- Carries the ultrasonic sensor that looks for the ground under a planting drone.
- It sits on the nose of a vertical air cylinder. Datum: the nose's shoulder, on the cylinder's axis.
- Nose: M22 x 1.5, pointing down, 20 mm long, with a nut 11 mm high and 32 mm across flats.
- Sensor: M18 x 1 barrel, parallel to the cylinder, 42 mm to its side. It has two nuts, 4 mm high and 24 mm across flats.
- Load: 46 g of sensor and nuts, at landings of 3 g.
- Room: on one side, at right angles to the line between the two axes, moving parts pass 22 mm from that line.
- Outdoors, mud and dew; five a year.

At 3 g the sensor pulls with only 1.4 N, so a flat plate of PA12, printed from powder, is ample.

Thickness comes from the cylinder's nose: 8 mm of plate and 11 mm of nut use 19 of its 20 mm. The same nut that fits the nose clamps the plate, and no further bracket is needed.

The outline is a slot shape 30 mm wide with its ends centred on the two axes. It reaches 15 mm to either side, clear of the moving parts at 22 mm, and still leaves 3.8 mm beside the larger hole.

The holes are 22.4 and 18.4 mm, so that both threads pass freely. Their upper edges have a 0.5 mm lead-in. The sensor's two nuts grip the plate from both faces and set its height.

The model, in build123d:

```python
"""Sensor holder."""

from build123d import *

LEAD_IN = 0.5
NOSE_D = 22
SONAR_X = -42
SONAR_D = 18
HOLDER_T = 8
DOWN = (Align.CENTER, Align.CENTER, Align.MAX)


def holes(places, d, depth, lead_in=0):
    """Holes down the z of each place, with a 90 degree mouth."""
    with Locations(*places):
        Cylinder(d / 2, depth, align=DOWN, mode=Mode.SUBTRACT)
        if lead_in:
            Cone(d / 2, d / 2 + lead_in, lead_in, align=DOWN, mode=Mode.SUBTRACT)


with BuildPart() as holder:
    with BuildSketch():
        with Locations((SONAR_X / 2, 0)):
            SlotCenterToCenter(-SONAR_X, 30)
    extrude(amount=-HOLDER_T)
    holes([(0, 0, 0)], NOSE_D + 0.4, HOLDER_T, LEAD_IN)
    holes([(SONAR_X, 0, 0)], SONAR_D + 0.4, HOLDER_T, LEAD_IN)

result = holder.part
```
